A dividing fixture's spindle slides forward through its housing for flute grinding. A ring on the spindle, behind the housing, sets how far.

What it meets, measured from the housing's rear face:
- Hardened, ground spindle, 44.97 mm in diameter.
- Housing bore with its mouth chamfered to 46.6 mm; the flat face reaches out to 65 mm.
- A crank whose front face is 64 mm back; the spindle's tail and a 44 mm boss lead up to it. The ring must allow at least 45 mm of stroke.

What it does:
- Stops the spindle against 300 N along the axis.
- Can be set anywhere along the spindle in seconds, with a 3 mm hex key, and taken off for cleaning.
- Has nothing sticking out that could catch a sleeve, as it spins by hand.

Made 3,000 times a year, for use among coolant and grit.

A plain ring with set screws meets the need for quick setting. A split clamp ring would also hold, but its screw lies along the ring and needs a thicker wall: the head of an M4 alone is 7 mm across.

Three M6 screws, 120° apart, press on the spindle. To hold 300 N at a friction of 0.15 each needs 300 / 3 / 0.15 = 670 N, which takes about 0.5 N m on the key.

The ring is 57 mm across with a 45 mm bore. Its 6 mm wall takes a screw 6 mm long that ends flush with the rim, so nothing catches. It is 11 mm thick, which leaves 2.5 mm of metal on each side of a screw and 64 - 11 = 53 mm of stroke.

It is turned from C45 tube, with both faces square to the bore because they are the stops. The turned edges have a 0.5 mm chamfer; the front face still bears well outside the housing's 46.6 mm mouth.

The part in OpenSCAD (millimetres):

```openscad
// Collar.

$fn = 96;

EDGE = 0.5;  // chamfer on turned edges
BORE_D = 45;
COLLAR_D = 57;
COLLAR_T = 11;
SET_SCREWS = 3;
SET_D = 6;
SET_ANGLES = [for (n = [0 : SET_SCREWS - 1]) 360 / SET_SCREWS * n];

eps = 0.01;

// A place on a round piece, with its z pointing outward.
module radial(r, z, angle = 0) {
    rotate([0, 0, angle])
        translate([r, 0, z])
            rotate([0, 90, 0])
                children();
}

// A ring about z with all four edges chamfered.
module turned_ring(inner_d, outer_d, height, edge) {
    ri = inner_d / 2;
    ro = outer_d / 2;
    rotate_extrude()
        polygon([
            [ri + edge, 0],
            [ro - edge, 0],
            [ro, edge],
            [ro, height - edge],
            [ro - edge, height],
            [ri + edge, height],
            [ri, height - edge],
            [ri, edge]
        ]);
}

difference() {
    turned_ring(BORE_D, COLLAR_D, COLLAR_T, EDGE);
    for (angle = SET_ANGLES)
        radial(0, COLLAR_T / 2, angle)
            cylinder(d = SET_D, h = COLLAR_D / 2 + eps);
}
```
